Ten control flaps a year are needed for the tilting ducts of an unmanned aircraft, where they deflect the wash under a rotor by up to 25 degrees each way. The datum is the hinge axis, at the plane of the control link. The wing ahead has a cove of 24.4 mm diameter between -131.5 and +138.5 mm; beyond each end a lug, which reaches 11.5 mm behind the axis, holds a 4 x 24 mm steel pin by 7.5 mm. On the link's side the wing has a slot for the horn, from +2.5 to +8.5 mm and up to 13 mm ahead of the axis. A pod's wall stands at -141 mm. The link's ball is 7 mm wide, centred on the datum plane, and takes an M3 screw 26 mm to the side of the axis. The servo's peak is 1.2 N m, and its own arm is 26 mm long too. Weight matters, since the flap tilts with the duct.

Low weight calls for a hollow flap, and powder printing in PA12 makes it in one piece with its horn. The chord is 117 mm behind the hinge and the skin about 2.3 mm thick. A 6 mm hole in each end, 30 mm behind the hinge, reaches the cavity and lets the powder out.

The nose has an 11.5 mm radius about the hinge, which keeps 0.7 mm to the cove at any angle. It stops 0.5 mm short of each lug, while the part behind runs on past the lugs to a full length of 285 mm. That uses the wash right up to 2 mm from the pod.

The last 20 mm at each end of the nose stays solid, so that the pins can be glued 16 mm deep. At full servo torque the horn sees 1.2 / 0.026 = 46 N; it is 4 mm thick and widens toward the hinge.

The model, in build123d:

```python
"""Right flap."""

import math
from build123d import *

BOND = 0.1  # glue line


def rod(at, along, d, length):
    """A cylinder from a point along a direction."""
    return Solid.make_cylinder(d / 2, length, Plane(origin=at, z_dir=along))


def block(x0, x1, y0, y1, z0, z1):
    return Solid.make_box(abs(x1 - x0), abs(y1 - y0), abs(z1 - z0), Plane((min(x0, x1), min(y0, y1), min(z0, z1))))


def cut(*tools):
    add(list(tools), mode=Mode.SUBTRACT)


def polar(r, angle):
    return r * math.cos(math.radians(angle)), r * math.sin(math.radians(angle))


X = Vector(1, 0, 0)
BALL_W = 7
HORN_R = 26
HORN_X = (BALL_W / 2, BALL_W / 2 + 4)
PIN_D = 4
PIN_L = 24
LUG_W = 8


def across(x0, x1, sketch):
    """A section drawn in (y, z), extruded from x0 to x1."""
    return Solid.extrude((Plane.YZ.offset(min(x0, x1)) * sketch).face(), (abs(x1 - x0), 0, 0))


def surface_section(nose, chord):
    with BuildSketch() as section:
        with BuildLine():
            start = polar(nose, -math.degrees(math.asin(nose / chord)))
            ThreePointArc(start, (0, nose), (-start[0], start[1]))
            Polyline((-start[0], start[1]), (-0.8, -chord), (0.8, -chord), start)
        make_face()
    return section.sketch


def add_horn():
    with BuildSketch(Plane.YZ.offset(HORN_X[0])) as horn:
        with Locations((-HORN_R, 0)):
            Circle(4.5)
        Polygon((-HORN_R, -4.5), (0, -16), (0, 4.5), (-HORN_R, 4.5), align=None)
    extrude(horn.sketch, HORN_X[1] - HORN_X[0], dir=X)
    cut(rod((0, -HORN_R, 0), X, 3.1, 10))


FLAP_CHORD = 117
FLAP_NOSE = 11.5
FLAP_SPAN = (43, 328)
LINK_X = 182


def flap_knuckles(hand):
    """Where the flap's nose begins and ends, from its link."""
    return [hand * (x - LINK_X) for x in (FLAP_SPAN[0] + LUG_W, FLAP_SPAN[1] - LUG_W)]


hand = 1

(a, b), (root, tip) = flap_knuckles(hand), (hand * (x - LINK_X) for x in FLAP_SPAN)
with BuildSketch() as room:
    Polygon((-9.2, 0), (-1.2, -88), (1.2, -88), (9.2, 0), (6, 7), (-6, 7), align=None)
with BuildPart() as surface:
    add(across(root, tip, surface_section(FLAP_NOSE, FLAP_CHORD)))
    cut(block(root - hand, a, -20, 20, -FLAP_NOSE - 1.5, 20), block(b, tip + hand, -20, 20, -FLAP_NOSE - 1.5, 20))
    add_horn()
    cut(*across(a + hand * 20, b - hand * 20, room.sketch).solids())
    cut(rod((root, 0, -30), X * hand, 6, 32), rod((tip, 0, -30), X * -hand, 6, 32))  # for the powder
    cut(rod((a, 0, 0), X * hand, PIN_D + BOND, PIN_L - LUG_W), rod((b, 0, 0), X * -hand, PIN_D + BOND, PIN_L - LUG_W))

result = surface.part
```
